In the drying tool of a floor robot, a curved wall closes the suction chamber at the front and backs a rubber strip that wipes the floor. Heights are from the floor. The wall hangs from a stainless plate whose underside is at 48 mm. Its chamber side follows an arc of 784 mm radius over 29 degrees each way. The strip, 4 mm thick and reaching from the floor to 47, lies on the side away from the chamber under a clamp band 2 mm thick, held by M4 x 10 screws; strip and band will be drilled to suit. The lowest 15 mm of rubber must be free to bend back. A snag pulls 200 N at the floor. It is always wet, and 120 a year are needed.

Rubber seals only if it is pressed evenly against a smooth curve, so I make the wall from one strip, laser cut flat and rolled to the arc. Stainless 304 welds to the plate above and stands the constant wet.

The screws set the thickness: of their 10 mm, band and rubber take 6, so a 4 mm wall gives them full thread without a tip in the chamber. The wall reaches from 18 to 48, which leaves 18 mm of rubber free to bend.

Seven M4 threads lie at 35 high. They are about 130 apart near the middle and about 100 near the ends, where the strip is most easily pulled away. A snag of 200 N at the floor acts 48 mm below the weld, which is 9.6 N m. Spread over 100 mm of wall, that is 36 MPa.

CAD program (OpenSCAD, mm):

```openscad
// Front wall.

$fn = 96;

TOP_Z = [48, 56];
WALL_Z = 18;
WALL_T = 4;
FRONT_ARC = [-516, 784, 29];  // the chamber's wall: centre x, radius, half angle

arc = FRONT_ARC;
t = WALL_T;
low = WALL_Z;
high = TOP_Z[0];
hole = 4;
screw_z = 35;
eps = 1;

module strip() {
    rotate([0, 0, -arc[2]])
        rotate_extrude(angle = 2 * arc[2], $fn = 720)
            translate([arc[1] - t, low])
                square([t, high - low]);
}

module band_screws() {
    for (k = [-0.9, -0.64, -0.33, 0, 0.33, 0.64, 0.9])
        rotate([0, 0, arc[2] * k])
            translate([arc[1] - t - eps, 0, screw_z])
                rotate([0, 90, 0])
                    cylinder(d = hole, h = t + 2 * eps);
}

translate([arc[0], 0, 0])
    difference() {
        strip();
        band_screws();
    }
```
